The front and rear body shells of a robot meet along each flank with a 0.5 mm gap. Behind the lower part of that seam something must keep the two edges flush, close the gap and hold the rear shell.

- Shells: ABS, 4 mm thick. Outside half width is 245 mm at 260 mm above the floor, 217 at 330, 194 at 420 and 176 at 540. Both walls lean in 3 degrees away from the seam.
- The part stays on the front shell, which may show no screw here. The rear shell must come off backward.
- Rear shell screw: M4, 11 mm behind the seam, 450 mm up, used repeatedly.
- Free height: from 246 to 589 mm above the floor.
- Left and right flanks are mirror images.
- 400 a year.

The strip has to follow a flank that curves in height and breaks at the seam. Printing in PETG gives that shape without a tool.

It is 36 mm wide, so 18 mm lies behind each shell, and 5 mm thick. The front half is glued on; the rear shell slides over the other half and is drawn against it. Except in its lowest few millimetres, where it is cut flat, the outer face stays 0.1 mm inside the shells, which leaves room for the glue film and lets the rear edge slide on. It runs from 252.5 to 588.5 mm.

At the screw, 5 mm would not hold a thread for repeated use. There the strip thickens to about 12 mm over a height of 18 mm, with a 5 mm hole for a melted-in M4 insert.

I made front and rear halves mirror images, screw hole included. Turned half round about the vertical, the same piece then fits the other flank, and one hole stays empty.

The model, in CadQuery:

```python
"""Lower seam strip."""

import math
import cadquery as cq

WALL = 4  # body and base covers
DRAFT = 3
HEM_Z = 210
SHOULDER_TOP_Z = 1256
REAR_ROWS = [(185, 279, 281, 2), (HEM_Z, 267, 267, 2), (260, 245, 242, 2.1), (330, 217, 212, 2.3), (420, 194, 188, 2.6), (540, 176, 167, 2.9),
             (700, 168, 154, 3.2), (930, 168, 154, 3.2), (1020, 168, 154, 3.2), (1120, 168, 149, 3.2), (1222, 168, 136, 3.2)]
SHOULDER_ROUND = 34
SHELL_SCREW_Y = 11
SEAM_STRIP = (36, 5)
SEAM_STRIP_Z = (252, 589, 926)
SEAM_STRIP_SCREW_Z = (450, 710)
SEAM_STRIP_X = (100, 241)
INSERT_D, INSERT_L = 5, 6  # heat-set insert M4 for a 5 hole; the knurl that melts into the wall is not drawn
SLIP = 0.05
sin, cos, tan = (lambda degrees, f=f: f(math.radians(degrees)) for f in (math.sin, math.cos, math.tan))


def span(pair):
    return pair[1] - pair[0]


def grown(pair, by):
    return pair[0] - by, pair[1] + by


def block(x, y, z):
    """A box between three pairs of limits."""
    return cq.Workplane(origin=(x[0], y[0], z[0])).box(span(x), span(y), span(z), centered=False)


def oval_radius(angle, fullness):
    """Radius of the unit superellipse; open below, its flanks run straight on."""
    return (abs(cos(angle)) ** fullness + max(sin(angle), 0) ** fullness) ** (-1 / fullness)


def solve(value, wanted, low, high):
    """Where a function that rises from low to high has the wanted value."""
    for _ in range(40):
        low, high = ((low + high) / 2, high) if value((low + high) / 2) < wanted else (low, (low + high) / 2)
    return low


class Skin:
    """A smooth outer surface through rows (station along z, half size in x, half size in y, fullness).
    It is lofted through sections a step apart, which crowd toward its end. It lies on the +y side, and its flanks and top lean in from the seam by the draft."""

    def __init__(self, rows, step, crowd=0):
        self.rows, self.crowd = rows, crowd
        steps = [math.hypot(b[0] - a[0], b[1] - a[1]) for a, b in zip(self.rows, self.rows[1:])]
        rates = [[(v - u) / h for u, v in zip(a, b)] for a, b, h in zip(self.rows, self.rows[1:], steps)]
        self.slopes = [rates[0], *([2 * p * q / (p + q) if p * q > 0 else 0 for p, q in zip(a, b)] for a, b in zip(rates, rates[1:])), rates[-1]]
        self.runs = [sum(steps[:k]) for k in range(len(steps) + 1)]
        self.count = round(self.runs[-1] / step)

    def row(self, run):
        k = sum(start <= run for start in self.runs[1:-1])
        h = self.runs[k + 1] - self.runs[k]
        t = (run - self.runs[k]) / h
        return [(1 + 2 * t) * (1 - t) ** 2 * a + t * (1 - t) ** 2 * h * p + t * t * (3 - 2 * t) * b + t * t * (t - 1) * h * q
                for a, b, p, q in zip(self.rows[k], self.rows[k + 1], self.slopes[k], self.slopes[k + 1])]

    def point(self, run, angle):
        z, a, b, fullness = self.row(run)
        r = oval_radius(angle, fullness)
        x, y = r * cos(angle), r * sin(angle)
        return cq.Vector(x * (a - tan(DRAFT) * b * y * (1 - y)), b * y, z)

    def normal(self, run, angle):
        return (self.point(run, angle + 0.1) - self.point(run, angle - 0.1)).cross(self.point(run + 0.1, angle) - self.point(run - 0.1, angle)).normalized()

    def run_at(self, station):
        return solve(lambda r: self.row(r)[0], station, 0, self.runs[-1])

    def seat(self, station, y):
        """The tangent plane at a station and a given y on the +x side; its normal points out, its x runs round the section."""
        run = self.run_at(station)
        angle = solve(lambda a: self.point(run, a).y, y, -9, 90)
        along = self.point(run, angle - 0.1) - self.point(run, angle + 0.1)
        return cq.Plane(self.point(run, angle), along, self.normal(run, angle))

    def section(self, run, inset, flat=True):
        points = [self.point(run, a) - self.normal(run, a) * inset for a in range(-10, 191, 10)]
        if flat:
            level = sum(p.z for p in points) / len(points)
            points = [cq.Vector(p.x, p.y, level) for p in points]
        drop = tan(DRAFT) * max(0, 1 - (SHOULDER_TOP_Z - self.row(run)[0]) / (2 * SHOULDER_ROUND)) ** 2
        points = [p - cq.Vector(0, 0, drop * p.y) for p in points]
        curve = cq.Edge.makeSpline(points, parameters=list(range(len(points))))
        return cq.Wire.assembleEdges([curve, cq.Edge.makeLine(points[-1], points[0])])

    def solid(self, inset=0):
        """All that lies deeper than inset under the surface."""
        parts = [k / self.count for k in range(self.count + 1)]
        return cq.Solid.makeLoft([self.section(self.runs[-1] * (part + self.crowd * part * (1 - part)), inset, part in (0, 1)) for part in parts])


def with_shoulders(rows):
    """The body's rows, rounded over to the flat top."""
    (z0, _, b0, _), (z, a, b, fullness) = rows[-2:]
    rise = SHOULDER_TOP_Z - z
    return rows + [(z + rise * sin(t), a - SHOULDER_ROUND * (1 - cos(t)), b + (b - b0) / (z - z0) * rise * sin(t) - 0.8 * SHOULDER_ROUND * (1 - cos(t)), fullness) for t in (20, 40, 60, 75, 90)]


REAR = Skin(with_shoulders(REAR_ROWS), step=13, crowd=0.8)


def insert_hole(seat):
    """Under a screw that passes a cover's wall."""
    return (
        cq.Workplane(seat)
        .transformed(rotate=(0, 0, 37), offset=(0, 0, -WALL - INSERT_L - 2))
        .circle(INSERT_D / 2)
        .extrude(INSERT_L + 4)
    )


def seam_strip(x, z, screw):
    """Glued behind the front shell's edge; the rear shell lies on its other half. One shape serves both sides."""
    (wide, t), y = SEAM_STRIP, (0, SEAM_STRIP[0] / 2)
    boss = block((screw.origin.x - WALL - INSERT_L - 6, x[1]), y, grown((screw.origin.z, screw.origin.z), wide / 4))
    return (
        block(x, y, z)
        .cut(cq.Workplane(obj=REAR.solid(WALL + t)))
        .union(boss)
        .cut(insert_hole(screw))
        .intersect(cq.Workplane(obj=REAR.solid(WALL + 2 * SLIP)))
        .mirror("XZ", union=True)
    )


result = seam_strip(SEAM_STRIP_X, grown(SEAM_STRIP_Z[:2], -0.5), REAR.seat(SEAM_STRIP_SCREW_Z[0], SHELL_SCREW_Y))
```
